Two radios lie on a shelf at the back of a drone's body, under a battery latch that lets some rain in. They need a cover that keeps drips off and does not weaken their signals, since their aerials are inside their cases.

Datum: the shelf's top, at the centre of the front radio. That one is 66 x 36 x 18 high, with fixing lugs 89 wide over all. Its leads leave to both sides, from 4 ahead to 3 aft, 11 above the shelf. The second radio is 44 x 26 x 10, centred 35 aft; its only lead runs to the front one.

A frame stands 21.6 ahead and a bulkhead 62 aft; the shelf is 160 wide. It has two bosses for 2.9 mm tapping screws, 56 either side and 16.5 aft. Load: only the cover's own weight at 3 g. Make it removable. 50 a year.

A metal cover would screen the aerials, so this one is plastic: PA12, sintered, with no tool to pay for.

It is a plain box, 100 x 73 x 27 mm, open below. The walls are 1 mm and the roof 1.3 mm. Inside it is 98 mm wide, which clears the front radio's 89 mm lugs, and long enough for both radios one behind the other. The height leaves nearly 8 mm over the taller radio.

Each side wall has an opening 18 mm long and 16 mm high, down to the shelf, at the front radio's leads. Two ears, 2 mm thick, reach the shelf's bosses, with 3.2 mm holes for the screws. It is left unpainted.

The part in CadQuery (millimetres):

```python
"""Radio hood. Keeps the water from the rear latch off the radios; the front one's leads leave through openings in its side walls.

It is drawn where it lies in the drone: x to the right, y forward, z up. s is a distance aft of the nose, so y = -s. The brief's datum is at (0, -603, 354).
"""

import cadquery as cq

SHELF_Z = 354
MODEM_S = 603
RADIO_HOOD = (100, 583, 656, 27, 56)  # roof over the rear radios: width, from s, to s, height, x of its screws


def at(x, s, z):
    return (x, -s, z)


width, first, last, height, ears = RADIO_HOOD
middle = at(0, (first + last) / 2, SHELF_Z)

case = (
    cq.Workplane("XY", origin=middle)
    .box(width, last - first, height, centered=(True, True, False))
    .edges("|Z")
    .fillet(4)
    .faces(">Z")
    .edges()
    .chamfer(0.8)
)
lugs = (
    cq.Workplane("XY", origin=middle)
    .box(2 * ears + 9, 9, 2, centered=(True, True, False))
    .edges("|Z")
    .fillet(4)
)
cavity = (
    cq.Workplane("XY", origin=middle)
    .box(width - 2, last - first - 2, 2 * height - 2.6)
    .edges("|Z")
    .fillet(3)
)
window = (
    cq.Workplane("XY", origin=at(0, MODEM_S, SHELF_Z))
    .box(width + 2, 18, 32)
    .edges("|X")
    .fillet(4)
)
screws = (
    cq.Workplane("XY", origin=middle)
    .pushPoints([(ears, 0), (-ears, 0)])
    .circle(3.2 / 2)
    .extrude(3)
)

hood = case.union(lugs).cut(cavity).cut(window).cut(screws)

result = hood
```
